Design the front wall of a driverless vehicle's control tower. Measure y from the centre line and z from the floor.

- It stands on a deck at z = 220 and reaches the roof at 1,100.
- The deck is 740 mm wide with its corners cut 30 × 30 mm; the wall follows them and meets flat side walls there.
- A removable panel needs an opening of 634 × 614, centred at z = 553.
- A leaning screen housing joins behind an opening 356 wide, from z = 890 to 1,073.
- Two emergency stops sit at y = ±260, z = 981, each in a standard 22.5 mm hole on a backing disc of 115 mm. They are struck by hand.
- The wall is welded to its neighbours and powder coated. Forty are needed a year.

I take the cut corners into this sheet, so the side walls stay flat. Two 45° bends in 2.5 mm S235 make them and also stiffen a wall that is mostly openings. Each wing ends 1.1 mm short of the corner to leave a weld seam.

Between the bends lie about 676 mm of flat. The panel opening leaves 21 mm on each side of it, enough to keep the cut edges out of the bends. Upward, 26 mm remain below the panel, 30 between panel and screen, and 27 under the roof.

The stop discs fit between the screen opening and the bend, with 20 mm or more free on each side. All openings are laser-cut in the flat before bending.

The part in build123d (millimetres):

```python
"""Front sheet. Its z = 0 lies on the deck, 220 above the floor; the constants ending in _Z count from the floor."""

import math
from build123d import *

HALF_W = 370
CORNER = 30
DECK_Z, DECK_T = 205, 15
DECK_TOP = DECK_Z + DECK_T
SKIN, SKIN_R, SEAM = 2.5, 2.5, 1.1
ROOF_Z = 1100
FRONT_PANEL, FRONT_PANEL_Z = (634, 614), 553
RECESS_W = 356
RECESS_Z = 890
RECESS_H = 183
STOP_Y = 260
STOP_Z = 981
STOP_HOLE = 22.5  # IEC 60947-5-1 mounting hole
Z = Vector(0, 0, 1)


def folded(points, t=SKIN, r=SKIN_R):
    """The section of a bent sheet; the points follow one face, and the metal lies on their left."""
    face = [Vector(p) for p in points]
    ways = [(b - a).normalized() for a, b in zip(face, face[1:])]
    left = [Vector(-w.Y, w.X) for w in ways]
    back = [p + (a + b) * (t / (1 + a.dot(b))) for p, a, b in zip(face, left[:1] + left, left + left[-1:])]
    with BuildSketch() as section:
        Polygon(*[(p.X, p.Y) for p in face + back[::-1]], align=None)
        for p, q, a, b in zip(face[1:], back[1:], ways, ways[1:]):
            outer, inner = (p, q) if a.cross(b).Z > 0 else (q, p)
            fillet(section.vertices().sort_by_distance(inner)[0], r)
            fillet(section.vertices().sort_by_distance(outer)[0], r + t)
    return section.sketch


def end_section():
    """An end of the body with its two cut corners; +x is inward."""
    wing = CORNER - SEAM / math.sqrt(2)
    return folded([(wing, HALF_W - CORNER + wing), (0, HALF_W - CORNER), (0, CORNER - HALF_W), (wing, CORNER - HALF_W - wing)])


with BuildPart() as sheet:
    extrude(end_section(), ROOF_Z - DECK_TOP, dir=Z)
    with BuildSketch(Plane.YZ.shift_origin((0, 0, -DECK_TOP))):
        with Locations((0, FRONT_PANEL_Z)):
            RectangleRounded(*FRONT_PANEL, 2)
        with Locations((0, RECESS_Z + RECESS_H / 2)):
            Rectangle(RECESS_W, RECESS_H)
        with Locations((STOP_Y, STOP_Z), (-STOP_Y, STOP_Z)):
            Circle(STOP_HOLE / 2)
    extrude(amount=SKIN, mode=Mode.SUBTRACT)

result = sheet.part
```
